Needed: the piece that ties a thumb's webbing loop to the end of a swinging link, on a hand-worn controller.

- Link end: a 3 mm steel shoulder on which the piece swings freely. The shoulder leaves 3.4 mm for its thickness.
- Loop: webbing 8 mm wide and 1.2 mm thick, threaded through by hand and lapped on itself. It hangs with its bar about 16 mm from the pivot.
- The loop is roomy and turns on the thumb, so its pull runs in a straight line away from the pivot.
- Load: 5 N through the loop.
- It touches the skin, so no sharp corners.
- 3,000 a year.

The pull runs straight from pivot to loop, so the piece is symmetrical about that line and the webbing slot lies square across it. The tape then bears over its full width.

I laser-cut it from 3 mm acrylic, which suits the 3.4 mm left on the shoulder. The slot is 8.6 × 2.2 mm, which gives the 8 × 1.2 mm webbing room to be threaded. Beyond it stands a bar 3.4 mm deep. As a beam over 8.6 mm it sees about 1 MPa from 5 N, so the depth is there for knocks.

The outline widens from a 4.5 mm radius at the pivot to 14 mm across just past the slot. That keeps 2.3 mm of acrylic or more all round the slot. The outer corners have a 3 mm radius, for the skin.

The part in FreeCAD (millimetres):

```python
"""Thumb carrier."""

import math

import FreeCAD as App
import Part
from FreeCAD import Vector

SHEET = 3  # extruded acrylic, ordered within 5%
THUMB_CARRIER = 18
CARRIER_R, CARRIER_HALF, CARRIER_CORNER = 4.5, 7, 3
LOOP_FROM_END, LOOP_SLOT = 4.5, (8.6, 2.2)
PIVOT_HOLE = 3.2


def polar(r, angle, about=(0, 0)):
    return Vector(about[0] + r * math.cos(math.radians(angle)), about[1] + r * math.sin(math.radians(angle)), 0)


def heading(a, b):
    return math.degrees(math.atan2(b[1] - a[1], b[0] - a[0]))


def tangent_side(a, b):
    """Direction in which the outer tangent from circle a to circle b (x, y, radius) faces, going anticlockwise."""
    return heading(a, b) - math.degrees(math.acos((a[2] - b[2]) / math.dist(a[:2], b[:2])))


def belt(circles):
    """A face drawn tight round circles (x, y, radius), listed anticlockwise."""
    sides = [tangent_side(c, circles[(k + 1) % len(circles)]) for k, c in enumerate(circles)]
    edges = []
    for k, c in enumerate(circles):
        after, sweep = circles[(k + 1) % len(circles)], (sides[k] - sides[k - 1]) % 360
        start, middle, end = (polar(c[2], sides[k - 1] + turn, c) for turn in (0, sweep / 2, sweep))
        edges.append(Part.Arc(start, middle, end).toShape())
        edges.append(Part.LineSegment(end, polar(after[2], sides[k], after)).toShape())
    return Part.Face(Part.Wire(edges))


slot = (THUMB_CARRIER - LOOP_FROM_END, 0)
foot = (slot[0] + LOOP_FROM_END - CARRIER_CORNER, 0)
corners = [(foot[0], side * (CARRIER_HALF - CARRIER_CORNER), CARRIER_CORNER) for side in (-1, 1)]

part = belt([(0, 0, CARRIER_R), *corners]).extrude(Vector(0, 0, SHEET))
pivot = Part.makeCylinder(PIVOT_HOLE / 2, SHEET)
loop = Part.makeBox(
    LOOP_SLOT[1], LOOP_SLOT[0], SHEET, Vector(slot[0] - LOOP_SLOT[1] / 2, slot[1] - LOOP_SLOT[0] / 2, 0)
)
loop = loop.makeFillet(0.5, [e for e in loop.Edges if e.BoundBox.ZLength > SHEET / 2])

result = part.cut(pivot).cut(loop)
Part.show(result)
```
